- Closes a greased bevel gearbox and carries one end of its output shaft.
- Datum: the gearbox's machined end face; plus is outward.
- Gearbox: die-cast aluminium, 52 mm round at this face. Its mouth is bored to 47.03 mm, 3.5 mm deep. Two ears, 10 mm wide, are centred 29.5 mm either side of the shaft, each with a cast hole for a 4.2 mm thread-forming screw.
- Shaft bearing: sealed 608, 8 × 22 × 7 mm, from 0 to +7 mm, a press fit on the shaft. It is fitted from outside after this part.
- A gear's hub, 12.8 mm thick at the datum and 16 mm at -7.5 mm, turns in the middle.
- The shaft must be stopped from moving inward; its outward thrust is taken elsewhere.
- Load on the bearing: about 500 N across the shaft in a jam.
- -20 to +40 °C. 50,000 a year.

The gears mesh well only if this bearing stays in line with the box. So the plate has a 47 mm spigot, 3 mm long, that fits the bored mouth with 0.03 mm of play, and the bearing's seat is bored from that spigot.

Die-cast aluminium A380 matches the box, so both shrink alike in frost. Spigot, flange face and seat carry about 0.4 mm of stock for machining; the rest stays as cast.

The seat is 22.01 mm, a sliding fit. The bearing is a press fit on the shaft, and a second press fit could pinch it in the cold. 500 N over 22 × 7 mm is only 3.2 MPa. At the seat's bottom the hole narrows to 18 mm: this shoulder stops the shaft from moving inward, and the gear's hub still passes.

A boss with a wall of about 3 mm surrounds the bearing. The groove round it keeps the casting near 3 mm throughout. Two screws through the ears hold the plate.

The part in FreeCAD (millimetres):

```python
"""Box plate."""

from math import radians, tan
import FreeCAD as App
import Part
from FreeCAD import Vector

WALL = 3
SCREW_HOLE = 4.6
STOCK = 0.4  # on machined faces of die castings
SMALL = (8, 22, 7)
EASY = 0.01
SMALL_SEAT = SMALL[1] + EASY
BOX_R = 26
SPIGOT_D, EAR_D, EAR_YS = 47, 10, (-29.5, 29.5)


def slope(angle):
    return tan(radians(angle))


# shuts the greased box and carries the bearing at one end of its output shaft
spigot, boss = SPIGOT_D / 2 + STOCK, SMALL[1] / 2 + WALL
boss_r = boss + 0.15

left, right = EAR_YS
ear_r = EAR_D / 2
ears = Part.Wire([
    Part.LineSegment(Vector(left, -ear_r, 0), Vector(right, -ear_r, 0)).toShape(),
    Part.Arc(
        Vector(right, -ear_r, 0), Vector(right + ear_r, 0, 0), Vector(right, ear_r, 0)
    ).toShape(),
    Part.LineSegment(Vector(right, ear_r, 0), Vector(left, ear_r, 0)).toShape(),
    Part.Arc(
        Vector(left, ear_r, 0), Vector(left - ear_r, 0, 0), Vector(left, -ear_r, 0)
    ).toShape(),
])

plate = Part.makeCylinder(BOX_R, WALL - STOCK)
plate = plate.fuse(Part.Face(ears).extrude(Vector(0, 0, WALL - STOCK)))
plate = plate.fuse(Part.makeCylinder(SPIGOT_D / 2, WALL, Vector(0, 0, -WALL)))
plate = plate.removeSplitter()

groove = Part.makeCone(spigot - WALL, spigot - WALL + 0.2, WALL).cut(
    Part.makeCone(boss + 0.3, boss, WALL)
)
floor_edges = [e for e in groove.Edges if e.BoundBox.ZMax < 0.1]
groove = groove.makeFillet(0.8, floor_edges)

plate = plate.cut(groove)
plate = plate.fuse(Part.makeCone(boss_r, boss_r - SMALL[2] * slope(3), SMALL[2]))
plate = plate.cut(Part.makeCone(8.8, 9, WALL + STOCK, Vector(0, 0, -WALL)))
plate = plate.cut(Part.makeCylinder(SMALL_SEAT / 2, SMALL[2]))
for x in EAR_YS:
    plate = plate.cut(Part.makeCylinder(SCREW_HOLE / 2, WALL, Vector(x, 0, 0)))

result = plate.removeSplitter()
Part.show(result)
```
